- Hangs a small centrifuge's motor in four soft grommets, so that an unbalanced rotor can find its own centre.
- Datum: the motor's mounting face, shaft up, mm.
- Motor: can 27.7 across, below the face; boss 10 across standing above it; two M2.5 holes at y ±8.
- Grommets: 13 across, for a 9.5 hole in 1.2 sheet, at (±17, ±28). The sheet's underside lies 15.2 below the face.
- Around it: a fixed collar of 23 inner radius, from −10 to −1. It should stop the sway after 0.5 to 1 mm.
- Above: 4.4 of room, screw heads (2.1) included.
- Load: four grommets of 6 N/mm pushed 0.8 sideways, 19 N, turning 200 times a second.
- Dry, 5 to 40 °C. 10,000 a year.

A hat shape joins the two levels in one piece: a top for the motor, two legs, and two pads for the grommets. It is stamped from 1.21 mm galvanised steel in a progressive die.

The top is 28 mm wide, and the legs' outer faces are 34.4 mm apart. That puts the corners at 22.2 mm radius, 0.8 mm from the collar, so the bracket itself is the sway stop. The can has 2 mm of room beside the legs.

Worst bending is across the legs: 19 N × 15 mm over two sections of 28 × 1.21 mm gives about 21 MPa, low for steel even at 200 cycles a second.

The pads are 50 × 16 mm, which leaves 1.5 mm round each grommet. The bends have a 1.5 mm inside radius, and the grommet holes stay 4.5 mm clear of them so that they don't distort.

CAD program (CadQuery, mm):

```python
"""Motor bracket."""

import cadquery as cq

wall = 2
floor_z = 47
motor_z = 55
motor_holes = 16
sheet_t, bend_r, hat_w, hat_y, pad_w, pad_r = 1.21, 1.5, 28, 16, 16, 2
boss_hole, screw_hole = 10.2, 2.7
mount_x = 17
mount_y = 28
grommet_hole = 9.5
grommet_lip = 4
grommet_h = sheet_t + 2 * grommet_lip
grommet_z = floor_z - wall - grommet_h
hat_h, pad_y = motor_z - grommet_z - grommet_lip, mount_y + pad_w / 2
mounts = [(i * mount_x, j * mount_y) for i in (-1, 1) for j in (-1, 1)]
outer_r = bend_r + sheet_t

hat = (
    cq.Workplane("YZ")
    .hLineTo(hat_y - bend_r)
    .tangentArcPoint((bend_r, -bend_r))
    .vLineTo(outer_r - hat_h)
    .tangentArcPoint((outer_r, -outer_r))
    .hLineTo(pad_y)
    .vLine(sheet_t)
    .hLineTo(hat_y + sheet_t + bend_r)
    .tangentArcPoint((-bend_r, bend_r))
    .vLineTo(sheet_t - outer_r)
    .tangentArcPoint((-outer_r, outer_r))
    .hLineTo(0)
    .mirrorY()
    .extrude(hat_w / 2, both=True)
)

pads = (
    cq.Workplane("XY", origin=(0, 0, -hat_h))
    .rarray(1, 2 * mount_y, 1, 2)
    .rect(2 * mount_x + pad_w, pad_w)
    .extrude(sheet_t)
    .edges("|Z")
    .fillet(pad_r)
)

# inside corners between the hat's feet and the pads
bracket = (
    hat.union(pads)
    .edges("|Z")
    .filter(lambda e: abs(e.Center().x) < mount_x and hat_y + sheet_t < abs(e.Center().y) < mount_y)
    .fillet(sheet_t)
)

result = (
    bracket.faces(">Z")
    .workplane(origin=(0, 0, 0))
    .hole(boss_hole)
    .pushPoints([(0, -motor_holes / 2), (0, motor_holes / 2)])
    .hole(screw_hole)
    .pushPoints(mounts)
    .hole(grommet_hole)
)
```
